In a scissor lift, a steel crossbar draws the side arms inward through a pivot at each of its ends. This part is that pivot. Distances run outward from the bar's end face.

- The bar has a reamed 10 mm hole, 18.5 mm deep, with its mouth opened to 11 mm.
- Two arms, each 7 mm thick, swing on the pivot. They lie at 1.5 to 8.5 mm and at 9 to 16 mm, with a 0.5 mm shim of 10 mm bore between them.
- Each arm has a lined bush, 10 mm bore and 6 mm long, at the middle of its thickness.
- The arms are held on by a washer, 18 x 1.6 mm with a 6.4 mm hole, and an M6x10 screw. They must stay free to turn.
- Load: 1.0 kN from each arm, both the same way, square to the pivot.
- The pivot must not work loose from the bar.
- Needed: 4,000 a year.

Both arms pull the same way, so the pivot is a short cantilever. At the bar's face the moment is 1.0 kN x (5 + 12.5) mm = 17.5 N m, and a 10 mm section takes that at about 178 MPa. This calls for C45 rather than mild steel.

The seat is 17 mm long and ground to 10.03 mm, for a press fit in the reamed hole. Its first millimetre tapers so that it starts straight. A collar, 14 mm across and 1.5 mm thick, stops it on the bar's face and sets where the first arm runs.

The journal is 9.96 mm thick and ends 16.35 mm out. The washer tightens on that end and leaves the arms 0.35 mm of play. The M6 thread is 10.5 mm deep, for the 8.4 mm that the screw reaches in.

It is turned in two chuckings, ground only on the seat, and blackened, which adds almost nothing to the fits.

The part in FreeCAD (millimetres):

```python
"""Stud. z = 0 is the crossbar's end face; the arms turn between the collar and the joint washer."""

from math import radians, tan

import FreeCAD as App
import Part
from FreeCAD import Vector

ARM_T = 7
PIN_D = 9.96
SHIM_T = 0.5
STUD_SEAT, STUD_PRESS_D, STUD_PLAY = 17, 10.03, 0.35  # a ground seat, pressed into a reamed hole
COLLAR_D, COLLAR_T = 14, 1.5  # the stud is pressed home on its collar
STUD_THREAD = 6
STUD_PITCH = 1
STUD_TAP = 10.5
STUD_DRILL = 13.5
STUD_OUT = COLLAR_T + 2 * ARM_T + SHIM_T + STUD_PLAY


def turned(*outline):
    """A solid of revolution about z, from (diameter, z) corners."""
    points = [Vector(d / 2, 0, z) for d, z in outline]
    profile = Part.Face(Part.makePolygon(points + points[:1]))
    return profile.revolve(Vector(0, 0, 0), Vector(0, 0, 1), 360)


def drilled(d, depth, tapped=None):
    """The room of a blind hole that runs down from z = 0; tapped: (thread, its depth)."""
    mouth = [(tapped[0], 0), (tapped[0], -tapped[1]), (d, -tapped[1])] if tapped else [(d, 0)]
    return turned((0, 0), *mouth, (d, -depth), (0, -depth - d / 2 / tan(radians(59))))


stud = turned((0, -STUD_SEAT), (STUD_PRESS_D - 0.6, -STUD_SEAT), (STUD_PRESS_D, 1 - STUD_SEAT), (STUD_PRESS_D, 0), (COLLAR_D, 0),
              (COLLAR_D, COLLAR_T), (PIN_D, COLLAR_T), (PIN_D, STUD_OUT - 0.2), (PIN_D - 0.4, STUD_OUT), (0, STUD_OUT))
stud = stud.cut(
    drilled(STUD_THREAD - STUD_PITCH, STUD_DRILL, (STUD_THREAD, STUD_TAP)).translated(Vector(0, 0, STUD_OUT))
)

result = stud
Part.show(result)
```
